This frame hangs a drone's winch under the fuselage deck and holds its parts in line. From the drum's axis, with x along it from the drum's middle, y across and z up: the deck is at z = 33 mm with four M4 threads at x = −45 and 66 mm, y = ±30 mm; the gear motor's face is at x = −64 mm, with a 22 mm boss and four M3 on a 28 mm circle; a lead screw in a 16 × 5 mm bearing and a 4 mm guide rod lie at z = −47.6 mm, y = 0 and −14 mm; a separate end wall starts at x = 42 mm; and a lock solenoid hangs with its top at z = 28 mm and M3 threads at x = 59 and 75 mm. The drum is 50 mm across, the slider's underside runs at z = −53 mm, the line pulls down with 45 N, motor torque reaches 0.7 N m, and four frames a year are needed.

So many faces in different directions would mean a large block and several set-ups if milled. I print the frame in PA12 and machine only the bearing's seat, to 16.05 mm, where the ring is bonded in.

A 7 mm wall carries motor, lead screw bearing and guide rod. A 5 mm top plate runs from it over the drum, clearing the flanges by 3 mm, and on to the solenoid. A bridge below, 10 × 9 mm, passes 3 mm under the slider and ties the foot of the wall to the end wall. The end wall is screwed to the bridge and to two lugs under the plate, so it is held at three points.

A window, 88 × 24 mm, lightens the plate. If the end wall took all 45 N, the plate beside the window would see about 7 MPa. The four hanger posts are 10 mm high, which gives the M4 screws solid nylon to clamp.

The part in build123d (millimetres):

```python
"""Winch frame."""

import math
from build123d import *

CUT = Mode.SUBTRACT
CLEAR = {3: 3.4, 4: 4.5, 5: 5.5}  # clearance holes
PILOT = {2.2: 1.8, 2.9: 2.3}  # pilot holes of the thread-forming screws
LEAD_IN = 0.6
MODULE = 0.8
PINION_TEETH = 17
WHEEL_TEETH = 102
ROD_Z = -MODULE * (PINION_TEETH + WHEEL_TEETH) / 2
MOTOR_WALL_X, END_WALL_X, WINCH_TOP, BRIDGE_Y, BRIDGE_Z = (-64, -57), (42, 49), (28, 33), -14, (-65, -56)
GUIDE_Y = -14
GUIDE_D = 4
HANGERS = [(x, y) for x in (-45, 66) for y in (-30, 30)]
HANGER_H = 10
END_SCREWS = [(-19, 24.5), (19, 24.5), (BRIDGE_Y, sum(BRIDGE_Z) / 2)]
SOLENOID_X = (52, 82)
SOLENOID_SCREW_XS = (59, 75)
GEARBOX_PCD = 28
BEARING = (5, 16, 5)
BONDED_SEAT = 16.05
SEAT_LEAD_IN = 0.4  # of machined bores


def block(x, y, z):
    """A box between two values on each axis."""
    return Solid.make_box(abs(x[1] - x[0]), abs(y[1] - y[0]), abs(z[1] - z[0]), Plane((min(x), min(y), min(z))))


def rod(d, start, end):
    way = Vector(end) - Vector(start)
    return Solid.make_cylinder(d / 2, way.length, Plane(start, z_dir=way))


def lead_in(d, mouth, inward, size=LEAD_IN):
    """The chamfer at the mouth of a bore."""
    return Solid.make_cone(d / 2 + size, d / 2 - size, 2 * size, Plane(mouth, z_dir=inward))


def span(middle, width):
    return middle - width / 2, middle + width / 2


def grid(xs, ys):
    return [(x, y) for x in xs for y in ys]


def circle_of(pcd, count, start=0):
    return [(pcd / 2 * math.cos(a), pcd / 2 * math.sin(a)) for a in (math.radians(start + 360 * k / count) for k in range(count))]


def window(x, y, radius):
    """Cuts a rounded window out of the open sketch."""
    with Locations((sum(x) / 2, sum(y) / 2)):
        RectangleRounded(abs(x[1] - x[0]), abs(y[1] - y[0]), radius, mode=CUT)


def holes(d, places):
    """Cuts round holes out of the open sketch."""
    with Locations(*places):
        Circle(d / 2, mode=CUT)


def spanwise(d, place, x0, x1):
    return rod(d, (x0, *place), (x1, *place))


WALL_WINDOW = ((-15, 15), (-35, -23), 5)


def winch_wall(xs, seat):
    """Both walls have this outline, and seats for the lead screw's bearing and the guide rod."""
    outer, inner = (xs[0], xs[1]) if xs[0] < 0 else (xs[1], xs[0])
    way = math.copysign(1, inner - outer)
    with BuildPart() as wall:
        with BuildSketch(Plane.YZ.offset(xs[0])) as outline:
            Polygon((-23, WINCH_TOP[0]), (-23, BRIDGE_Z[0]), (23, BRIDGE_Z[0]), (23, WINCH_TOP[0]), align=None)
            fillet(outline.vertices().sort_by(Axis.Y)[:2], 3)
            holes(12, [(0, ROD_Z)])
            window(*WALL_WINDOW)
        extrude(amount=xs[1] - xs[0])
        add(spanwise(seat, (0, ROD_Z), outer, outer + way * BEARING[2]), mode=CUT)
        add(lead_in(seat, (outer, 0, ROD_Z), (way, 0, 0), SEAT_LEAD_IN), mode=CUT)
        add(spanwise(GUIDE_D + 0.1, (GUIDE_Y, ROD_Z), inner, inner - way * 5), mode=CUT)
    return wall.part


GEARBOX_HOLES = circle_of(GEARBOX_PCD, 4, 45)
BRIDGE_W = 10

with BuildPart() as piece:
    add(winch_wall(MOTOR_WALL_X, BONDED_SEAT))
    with BuildSketch(Plane.XY.offset(WINCH_TOP[0])):
        with Locations(((MOTOR_WALL_X[0] + SOLENOID_X[1] + 2) / 2, 0)):
            Rectangle(SOLENOID_X[1] + 2 - MOTOR_WALL_X[0], 46)
        with Locations(*[(x, 0) for x, y in HANGERS[::2]]):
            Rectangle(12, 2 * HANGERS[1][1])
        window((-54, 34), (-12, 12), 8)
        holes(CLEAR[3], grid(SOLENOID_SCREW_XS, [0]))
    extrude(amount=WINCH_TOP[1] - WINCH_TOP[0])
    for x, y in HANGERS:
        add(rod(12, (x, y, WINCH_TOP[1] - HANGER_H), (x, y, WINCH_TOP[1])))
        add(rod(CLEAR[4], (x, y, 0), (x, y, WINCH_TOP[1])), mode=CUT)
    for x in SOLENOID_SCREW_XS:
        add(rod(6.5, (x, 0, WINCH_TOP[1] - 2), (x, 0, WINCH_TOP[1])), mode=CUT)
    for y, z in END_SCREWS[:2]:
        add(block((END_WALL_X[0] - 12, END_WALL_X[0]), span(y, 8), (z - 3.5, WINCH_TOP[0])))
    add(block((MOTOR_WALL_X[1], END_WALL_X[0]), span(BRIDGE_Y, BRIDGE_W), BRIDGE_Z))
    add(spanwise(22.3, (0, 0), *MOTOR_WALL_X), mode=CUT)  # the gearbox's centring boss
    for place in GEARBOX_HOLES:
        add(spanwise(CLEAR[3], place, *MOTOR_WALL_X), mode=CUT)
    for place in END_SCREWS:
        add(spanwise(PILOT[2.9], place, END_WALL_X[0] - 11, END_WALL_X[0]), mode=CUT)

result = piece.part
```
